- Hub of a swinging arm on a tugger robot. It joins the arm's two plates and turns on a fixed upright pin.
- Measured from mid-height:
  - arm plates, 3.04 mm thick, inner faces at ±16.5, with reamed 18 mm holes;
  - two plastic bushes, 12 mm bore, 14 mm outside, 11 mm long under a flange 20 mm wide and 1 mm thick, one from each end;
  - the pin is clamped between yoke plates whose inner faces stand at ±20.7.
- The arm swings 30° each way, slowly, a few times an hour.
- A cart pulls with up to 500 N across the axis, and the arm's actuator, which holds against it, can add 1,100 N.
- The plates must stay parallel and turn as one.
- Dusty indoor air, no regreasing. Yearly need: 200.

Turned from C45 and nickel plated, the sleeve is a spacer and a hub in one. Its middle is 22 mm across and 33 mm long, and its two shoulders set the plates' distance. The ends are 18.04 mm, a press fit in the reamed plates, and 3.04 mm long, so they finish flush with the plates' outer faces. The bush flanges then lie flat on both.

With the flanges the stack is 41.1 mm high in a gap of 41.4 mm. The 0.3 mm left lets the arm swing without rattling much.

The bore is 14 mm right through, for a bush from each end. A full 1,600 N spreads over 2 × 12 × 11 mm of bush, or 6.1 MPa. The wall is 4 mm in the middle and 2 mm at the ends, where the plates surround it.

CAD program (FreeCAD, mm):

```python
"""Shoulder sleeve."""

import FreeCAD as App
import Part
from FreeCAD import Vector

T3 = 3.04
ARM_GAP = 33


def lathe(*corners):
    """The half section of a turned piece from corners (diameter, z) or (diameter, z, chamfer)."""
    spots, points = [Vector(c[0] / 2, 0, c[1]) for c in corners], []
    for k, (corner, p) in enumerate(zip(corners, spots)):
        if len(corner) > 2:
            for q in (spots[k - 1], spots[(k + 1) % len(spots)]):
                points.append(p + (q - p).normalize() * corner[2])
        else:
            points.append(p)
    return Part.Face(Part.makePolygon(points + [points[0]]))


half, end = ARM_GAP / 2, ARM_GAP / 2 + T3
section = lathe((14, -end, 0.3), (18.04, -end, 0.3), (18.04, -half), (22, -half, 0.3), (22, half, 0.3), (18.04, half), (18.04, end, 0.3), (14, end, 0.3))

result = section.revolve(Vector(0, 0, 0), Vector(0, 0, 1), 360)
Part.show(result)
```
